We need the wheel that links the minute hand's pinion to the crown of a watch. In running it is driven by that pinion; in hand setting it drives it.

It is pressed on its own small pinion, on a 1.02 mm seat 0.18 mm long, up against the leaves. Call that face 0 and count away from the dial. The hand's pinion has 15 leaves of module 0.1, turns three times as fast, and covers the seat's whole length.

The crown's clutch lies across, its axis at 0.92 and square to ours. In setting, its face teeth stand 2.10 to 2.40 mm from our axis and come up to our zero face. The floor of the plate's well is at 0.20. On the dial side a fixed dimple at -0.05, 1.95 mm from the axis, must stop the wheel from lifting out of the clutch.

Setting puts 0.27 N on a tooth. Quantity: 500,000.

Three to one on 15 leaves gives 45 teeth, and module 0.1 puts the tips at 2.35 mm radius. That reaches 0.25 mm into the clutch's face teeth, so one set of teeth serves both partners.

Between dimple and floor there is 0.25 mm. A 0.15 mm wheel leaves 0.05 on each side, enough to turn freely and too little to climb out of the clutch.

I leave the web solid. The dimple faces the wheel just inside the tooth roots and should always find metal there, and at one turn in three hours the extra inertia costs nothing.

The load is small, so brass C260 strip will do. The wheel is blanked with its teeth, its bore is reamed to 1.0 mm for a 0.02 mm press, and it is tumbled and nickel-plated.

The part in CadQuery (millimetres):

```python
"""Minute wheel. z rises towards the dial; the zero face, against the pinion's leaves, lies at z = -1.0."""

from math import atan2, cos, degrees, hypot, radians, sin
import cadquery as cq


def polar(r, angle):
    return r * cos(radians(angle)), r * sin(radians(angle))


EVEN = (1.35, 1.0, 1.55)


def tip(g):
    return g[0] * (g[1] / 2 + g[2][1])


MINUTE_TEETH = (0.1, 45, EVEN)
MINUTE_WHEEL = (-1.15, -1.0)
CENTRE_BORE = 1.0


def gear(g, plane):
    """Watch gearing: radial flanks under the pitch circle and ogival tips; a tooth lies on +x."""
    m, z, (thick, _, dedendum) = g
    r, root, half = m * z / 2, m * (z / 2 - dedendum), degrees(thick / z)

    # Each side of the tip is an arc that leaves the flank tangentially;
    # its middle point is found along and across the flank.
    along, across = tip(g) * cos(radians(half)) - r, tip(g) * sin(radians(half))
    arc_radius = (along**2 + across**2) / (2 * across)
    turn = atan2(across, along)
    x, y = r + arc_radius * sin(turn), arc_radius * (1 - cos(turn))
    mid_r, mid = hypot(x, y), half - degrees(atan2(y, x))

    outline = plane.moveTo(*polar(root, -half))
    for k in range(z):
        a = k * 360 / z
        outline = (
            outline.lineTo(*polar(r, a - half))
            .threePointArc(polar(mid_r, a - mid), polar(tip(g), a))
            .threePointArc(polar(mid_r, a + mid), polar(r, a + half))
            .lineTo(*polar(root, a + half))
            .threePointArc(polar(root, a + 180 / z), polar(root, a + 360 / z - half))
        )
    return outline.close()


span = MINUTE_WHEEL
hole = CENTRE_BORE

result = (
    gear(MINUTE_TEETH, cq.Workplane("XY", origin=(0, 0, span[0])))
    .moveTo(0, 0)
    .circle(hole / 2)
    .extrude(span[1] - span[0])
)
```
